- Anchor for the return spring inside a robot finger's segment.
- Datum: the segment's outer face, where the post goes in. Its hole, reamed to 1.98 mm so that it grips a 2 mm shank, runs through 4.6 mm of nylon into the spring's room.
- The spring's end loop is 1.7 mm inside, of 0.45 mm wire, and lies 7 mm below the datum face. The loop has a gap, through which it is hooked on sideways after the post is in place.
- Pull: up to 6.3 N, square to the post, rising and falling with every stroke. The loop must not creep off the end.
- A recess 5 mm across is all the room there is at the outer face.
- Fifty a year.

The loop is hooked on sideways, so it needs a neck to drop onto and a collar that it can't slip over. The neck is 1 mm in diameter and 0.8 mm wide, centred 7 mm below the head. The collar beyond it is 1.9 mm, wider than the 1.7 mm loop but still small enough to pass the post's own hole.

The shank is 2 mm for the first 5 mm, where the nylon grips it, and then tapers to 1.9 mm. A 4 mm head, 1.2 mm thick, sets the depth and fits the recess.

The pull acts 2.4 mm beyond the nylon: 6.3 x 2.4 = 15 N mm, or about 19 MPa in the 2 mm shank. In the neck, with a lever of 0.4 mm, it is about 26 MPa. Stainless 303 carries both easily, and it turns cleanly at this size. Every feature is round, so the lathe makes the whole post.

CAD program (CadQuery, mm):

```python
"""Spring post, drawn head down: z = 0 is the segment's outer face, under the head, and z runs into the segment."""

import cadquery as cq

LEAD_IN = 0.3
FIRST_H = 5
PIVOT_BEVEL = 0.4
ANCHOR = (9.5, -2)
ANCHOR_HEAD_D, ANCHOR_HEAD_H = 4, 1.2
ANCHOR_D, ANCHOR_END_D, ANCHOR_NECK_D, ANCHOR_GROOVE = 2, 1.9, 1, 0.8  # the loop hooks on the post's neck by its gap; the collar beyond is wider than the loop, and passes the post's hole


def turned(points):
    """The half section through (radius, z) points, to be revolved about z."""
    return cq.Workplane("XZ").polyline(points).close()


ANCHOR_L = FIRST_H - ANCHOR[1] + 1.5 * ANCHOR_GROOVE

r, h, end, neck, groove = ANCHOR_HEAD_D / 2, ANCHOR_HEAD_H, ANCHOR_END_D / 2, ANCHOR_NECK_D / 2, ANCHOR_L - 2 * ANCHOR_GROOVE
post = turned([(0, -h), (r - PIVOT_BEVEL, -h), (r, PIVOT_BEVEL - h), (r, 0), (ANCHOR_D / 2, 0), (ANCHOR_D / 2, FIRST_H), (end, FIRST_H + 1), (end, groove), (neck, groove), (neck, groove + ANCHOR_GROOVE),
               (end, groove + ANCHOR_GROOVE), (end, ANCHOR_L - LEAD_IN), (end - LEAD_IN, ANCHOR_L), (0, ANCHOR_L)]).revolve(360, (0, 0, 0), (0, 1, 0))

result = post
```
